On top of a stacker's moving mast, two chains run over sheaves, in reach of hands when the mast is down. Cover them.

Datum: the ram's axis at the crosshead's top face, x toward the forks. The chains sweep x −47 to +47 and rise to 90, out to y ±50; the sheave pin ends at y ±58. The crosshead is 500 wide and ends at x +32, but from y ±23 to ±155 it is cut back to x −4. Two brackets at y ±205 offer M6 nuts, 40 above the crosshead, on faces at x +55.7 whose tops lean 6° toward the forks. A measuring wire runs down at x −82, and the load's face passes at x +102. The cover rides up and down 756 mm with the mast, carries no load, and comes off for greasing the chains. Indoor use, 400 a year.

The nip between chain and sheave has to be closed from above and all four sides, while the crosshead closes most of the bottom. So it is a box open below, folded from one blank of 1.5 mm DC01, which bends cleanly and is stiff enough once folded.

The cover alone doesn't make the nip safe. The crosshead is cut back under the front of both sheaves, where the chains run in as the mast rises, so fingers reaching up from the forks' side still get to the nip, 41 mm above the cover's edge. As the mast sinks, the chains run in at the back instead, and fingers that come up beside a sheave reach that nip too, through a gap of 13 mm over the crosshead. The cover can't fill these wedges itself, as it has to lift off past the chains. So I'm asking the crosshead's designer for two steel blocks under each sheave, one at the front and one at the back, each 32 wide, that fill the wedges between sheave and chain to within 4 mm of both. The back ones are welded onto the crosshead, the front ones into its cut-backs, where they have nothing to stand on. All end 12 mm above its top face, well inside the cover, which fits over them unchanged. The model doesn't have these blocks yet, and the mast mustn't run without them.

The cover is 95 high, which leaves 3.5 mm over the chain. It runs from x −53 to +63 at the top, 4.5 clear of the chain behind, 29 from the wire and 39 from the load. The front leans 6° to lie flat on the brackets, and two M6 screws there hold it. The width of 476 covers both brackets and stays inside the crosshead's ends. The lower edge hangs 2 mm above the crosshead, so it can't rattle on it.

The corners are left open by a few millimetres, so the four flanges fold without meeting and nothing needs welding. The last bend needs a gooseneck punch to clear the sides already up.

CAD program (OpenSCAD, mm):

```openscad
// Mast hood. X counts from the truck's nose, so the ram's axis stands at x 388; z counts from the crosshead's top face.

$fn = 96;
eps = 0.01;

CLEAR_6 = 6.6;
HOOD_X = [335, 451];
HOOD_Y = 238;
HOOD_H = 95;
HOOD_T = 1.5;
HOOD_LEAN = 6;
HOOD_SCREW_Y = 205;
HOOD_SCREW_DROP = 55;

back = HOOD_X[0];
front = HOOD_X[1];
corner = 2 * HOOD_T + 1;

// X of the hood's leaning front at a height over the crosshead.
function hood_front(z, inset = 0) =
    front - (HOOD_H - z) * tan(HOOD_LEAN) - inset / cos(HOOD_LEAN);

// Unit vector to the left of a heading.
function left(heading) = [-sin(heading), cos(heading)];

// Section of bent sheet: one face follows the path, the metal lies to its left, inside radius r.
// Every bend turns left.
module folded(path, t, r) {
    last = len(path) - 1;
    steps = $fn / 4;
    ways = [for (i = [0 : last - 1])
        let (d = path[i + 1] - path[i]) atan2(d[1], d[0])];

    function bend(i, radius) =
        let (
            a = ways[i - 1],
            turn = (ways[i] - a + 360) % 360,
            centre = path[i] + (left(a) + left(a + turn)) * (r + t) / (1 + cos(turn))
        )
        [for (k = [0 : steps]) centre - radius * left(a + turn * k / steps)];

    face = [
        path[0],
        for (i = [1 : last - 1]) each bend(i, r + t),
        path[last]
    ];
    inside = [
        path[0] + t * left(ways[0]),
        for (i = [1 : last - 1]) each bend(i, r),
        path[last] + t * left(ways[last - 1])
    ];
    polygon(concat(face, [for (i = [len(inside) - 1 : -1 : 0]) inside[i]]));
}

// Top and side walls, cut back behind the leaning front.
module sides() {
    difference() {
        translate([back + corner, 0, 0])
            rotate([90, 0, 90])
                linear_extrude(front - back - 2 * corner - 1)
                    folded([[HOOD_Y, 2], [HOOD_Y, HOOD_H], [-HOOD_Y, HOOD_H], [-HOOD_Y, 2]], HOOD_T, HOOD_T);
        rotate([90, 0, 0])
            linear_extrude(2 * (HOOD_Y + eps), center = true)
                polygon([
                    [hood_front(0, 2), 0],
                    [front, 0],
                    [front, HOOD_H],
                    [hood_front(HOOD_H, 2), HOOD_H]
                ]);
    }
}

// Leaning front, top and back wall.
module front_and_back() {
    rotate([90, 0, 0])
        linear_extrude(2 * (HOOD_Y - corner), center = true)
            folded([[hood_front(2), 2], [front, HOOD_H], [back, HOOD_H], [back, 2]], HOOD_T, HOOD_T);
}

module mast_hood() {
    screw_z = HOOD_H - HOOD_SCREW_DROP;
    difference() {
        union() {
            sides();
            front_and_back();
        }
        // Screw holes, square to the leaning front
        for (y = [-HOOD_SCREW_Y, HOOD_SCREW_Y])
            translate([hood_front(screw_z), y, screw_z])
                rotate([0, 90 + HOOD_LEAN, 0])
                    translate([0, 0, -HOOD_T - 1])
                        cylinder(d = CLEAR_6, h = HOOD_T + 2);
    }
}

mast_hood();
```
